- Closes the tail of a quadcopter behind its slide-in battery and stays on the battery, which is pulled and carried by it (4.7 kg).
- Datum: the battery's rear face, height from its underside.
- Battery: M3 threads at x ±36, heights 10.5 and 59.5; a 12 mm power button at height 58.5, 22.5 mm proud, must stay in reach.
- Tail: outer face 18 to 19 mm behind the datum, leaning 1 degree. Its opening is 107 mm wide at the foot and reaches from -1 to 72.5. A foam seal over its top and down its sides works at 2.9 mm.
- Two latches at x ±12, 12 mm wide, 0.2 to 9.5 mm behind the datum, slide up 5.5 mm. Finger tabs, at heights 10.5 to 14.5, reach back to 34 mm. Springs 6 mm wide press down from height 40.5.
- A folded arm passes behind the tail, its top at -4.5.
- Rain; 200 a year.

This part is lid, handle and latch housing at once. Separate pieces would need screws and seals of their own. Printed in PA12 powder, the pockets and the handle loop cost no tooling at 200 a year.

The lid is 110 x 80 mm and 2.5 mm thick, and overlaps the opening at the top and sides. Its lower edge at -1 passes 3.5 mm above the folded arm. Four bosses, 9.5 mm wide, bridge the gap to the battery; the screw heads sit deep in them, so the screws stay short.

Each latch slides in a pocket with 0.2 mm of play on either side. Its tab passes through a slot whose ends stop the latch, both down and after 5.5 mm of lift. The pocket's roof at 40.5 is the spring's seat.

The handle is a loop 11 mm high with a 7 mm bar. It leaves about 24 mm of depth for the fingers. A 13 mm hole runs through to the power button.

The part in CadQuery (millimetres):

```python
"""Battery door. It stays on the pack, and has its handle and its two latches.

y runs rearward and z up; the battery's rear face lies at y = 226, its underside at z = 27.5."""

import math
import cadquery as cq

M3_CLEAR = 3.4
TAIL = 246
DRAFT = 1
LEDGE = -16
BAY_BOTTOM = 26.5
PACK_REAR = 226
PACK_Z = 27.5
DOOR_SCREWS = [(x, z) for x in (-36, 36) for z in (38, 87)]
DOOR, DOOR_HALF, DOOR_BOTTOM, DOOR_TOP, BUTTON_Z = 2.5, 55, BAY_BOTTOM, 106.5, 86  # the door passes 3.5 above the folded rear right arm
GASKET_FITTED = 2.9
HANDLE_HALF, HANDLE_Z, HANDLE_END, HANDLE_BAR = 45, (62, 73), 281, 7
LATCH_X = 12
LATCH_HALF = 6
LATCH_BACK = 235.5
LATCH_LIFT = 5.5
LATCH_PLAY = 0.2
LATCH_TAB = (38, 42, 260)
SPRING_FITTED = 20
SPRING_FOOT = 48


def tan(degrees):
    return math.tan(math.radians(degrees))


ALONG_Y = cq.Plane(origin=(0, 0, 0), xDir=(0, 0, 1), normal=(0, 1, 0))


def box(x0, x1, y0, y1, z0, z1):
    return cq.Workplane("XY").box(x1 - x0, y1 - y0, z1 - z0, centered=False).translate((x0, y0, z0))


def rounds(centres, d, start, end):
    """Bosses or holes along y, with their centres in (z, x)."""
    return cq.Workplane(ALONG_Y).workplane(offset=start).pushPoints(centres).circle(d / 2).extrude(end - start)


def wall_out(z):
    return (LEDGE - z) * tan(DRAFT)


TOOTH_FACE = LATCH_BACK + LATCH_PLAY


def tail_plane():
    """The tail's outer face, leaning with its draft; sketches in (z, x)."""
    return cq.Plane(origin=(0, TAIL + wall_out(0), 0), xDir=(0, -tan(DRAFT), 1), normal=(0, 1, tan(DRAFT)))


LATCH_ROOF = SPRING_FOOT + SPRING_FITTED

spots, inner = [(z, x) for x, z in DOOR_SCREWS], TAIL + DOOR


def bow(foot, top, end, r):
    """The handle's outline as a solid, with its two rear corners rounded."""
    return (
        cq.Workplane("XY", origin=(0, 0, HANDLE_Z[0]))
        .polyline([(foot, inner), (top, end), (-top, end), (-foot, inner)])
        .close()
        .extrude(HANDLE_Z[1] - HANDLE_Z[0])
        .edges("|Z")
        .edges(">Y")
        .fillet(r)
    )


door = (
    cq.Workplane(tail_plane())
    .workplane(offset=GASKET_FITTED)
    .center((DOOR_BOTTOM + DOOR_TOP) / 2, 0)
    .placeSketch(cq.Sketch().rect(DOOR_TOP - DOOR_BOTTOM, 2 * DOOR_HALF).vertices().fillet(4))
    .extrude(DOOR)
)
door = door.union(rounds(spots, 9.5, PACK_REAR, inner))
for x, _ in DOOR_SCREWS[::2]:
    door = door.union(box(x - 1, x + 1, PACK_REAR, inner, DOOR_SCREWS[0][1], DOOR_SCREWS[1][1]))
door = door.union(box(DOOR_SCREWS[0][0], DOOR_SCREWS[2][0], TOOTH_FACE, inner, HANDLE_Z[0], HANDLE_Z[0] + 2))

handle = bow(HANDLE_HALF, HANDLE_HALF - 6, HANDLE_END, 12).cut(
    bow(HANDLE_HALF - HANDLE_BAR, HANDLE_HALF - HANDLE_BAR - 5, HANDLE_END - HANDLE_BAR, 6)
)
door = door.union(handle)

for side in (1, -1):
    x0, x1 = side * LATCH_X - LATCH_HALF - LATCH_PLAY, side * LATCH_X + LATCH_HALF + LATCH_PLAY
    door = door.union(box(x0 - 1.5, x1 + 1.5, PACK_REAR, TOOTH_FACE + 2, PACK_Z, LATCH_ROOF + 2))
    for x in (x0 - 1.5, x1):
        door = door.union(box(x, x + 1.5, TOOTH_FACE, inner + 0.5, PACK_Z, HANDLE_Z[0]))
    door = door.cut(box(x0, x1, PACK_REAR, TOOTH_FACE, PACK_Z, LATCH_ROOF))
    door = door.cut(box(x0, x1, LATCH_BACK, LATCH_TAB[2], LATCH_TAB[0], LATCH_TAB[1] + LATCH_LIFT))

door = (
    door.cut(rounds([(BUTTON_Z, 0)], 13, PACK_REAR, HANDLE_END))
    .cut(rounds(spots, M3_CLEAR, PACK_REAR, HANDLE_END))
    .cut(rounds(spots, 6.2, PACK_REAR + 4, HANDLE_END))
)

result = door
```
